A 28 mm brushless motor has to be fixed to the plywood tail wall of a model aircraft, at 5,000 a year. Measured from the motor's axis, its face has four M3 threads, 5 mm deep, on the diagonals: one pair 19 mm apart, the other 16. The wall has pilot holes for 2.9 mm screws at ±16 mm across and ±11 mm up, and a window between them. Air must reach the four 4.8 mm vents in the motor's base, 9.5 mm from the axis and midway between the threads, and the 8 mm bore round its shaft must stay open. Three 3 mm leads run forward from one side of the motor through the window. The propeller pushes forward with 8 N and twists with up to 0.13 N·m. M3 × 6 screws enter from the wall's side.

The motor's screw pattern is smaller than the wall's, so something flat must bridge the two. I cut it by laser from 2 mm aluminium sheet and tumble it to take off the burrs. At that thickness an M3 × 6 screw enters the motor by 4 of its 5 mm.

A full disc would cover the vents, so the plate is a cross. Four arms, 7 mm wide, run from a small hub out to the motor's holes, then turn to the wall's holes, up to 11.6 mm further on. Air passes between them.

Each arm takes a quarter of the thrust. At its weakest section, through a 3.2 mm hole, that is 2 × 11.6 / 2.5 = 9 MPa, far below yield. The arms end in a radius of 3.5 mm, with 1.9 mm of metal round each hole. The hub has an 8 mm hole for the shaft's end.

The model, in CadQuery:

```python
"""Motor plate. A cross for the M3 holes of a 22-size outrunner; its vents and its leads lie between the arms"""

import math
import cadquery as cq

MOTOR_PLATE_THICK = 2
MOTOR_PLATE_ARM = 7
MOTOR_CROSS = (19, 16)  # M3 cross of a 22-size outrunner
MOTOR_HOLES = [(r / 2 * math.cos(math.radians(a)), r / 2 * math.sin(math.radians(a))) for a, r in zip((45, 135, 225, 315), MOTOR_CROSS * 2)]
PLATE_HOLES = [(a * 16, b * 11) for a, b in ((1, 1), (-1, 1), (-1, -1), (1, -1))]
BEARING = (8, 4)


def strip(a, b, width):
    """A band of that width from a to b, with round ends."""
    a, b = cq.Vector(*a), cq.Vector(*b)
    plane = cq.Plane(origin=(a + b) * 0.5, xDir=b - a, normal=(0, 0, 1))
    return cq.Workplane(plane).slot2D((b - a).Length + width, width).extrude(MOTOR_PLATE_THICK)


part = cq.Workplane("XY").circle(MOTOR_PLATE_ARM).extrude(MOTOR_PLATE_THICK)
for motor_hole, plate_hole in zip(MOTOR_HOLES, PLATE_HOLES):
    part = part.union(strip((0, 0), motor_hole, MOTOR_PLATE_ARM))
    part = part.union(strip(motor_hole, plate_hole, MOTOR_PLATE_ARM))

result = (
    part.faces(">Z").workplane(origin=(0, 0, 0))
    .pushPoints(MOTOR_HOLES + PLATE_HOLES).hole(2 * 1.6)
    .faces(">Z").workplane(origin=(0, 0, 0))
    .hole(BEARING[0])
)
```
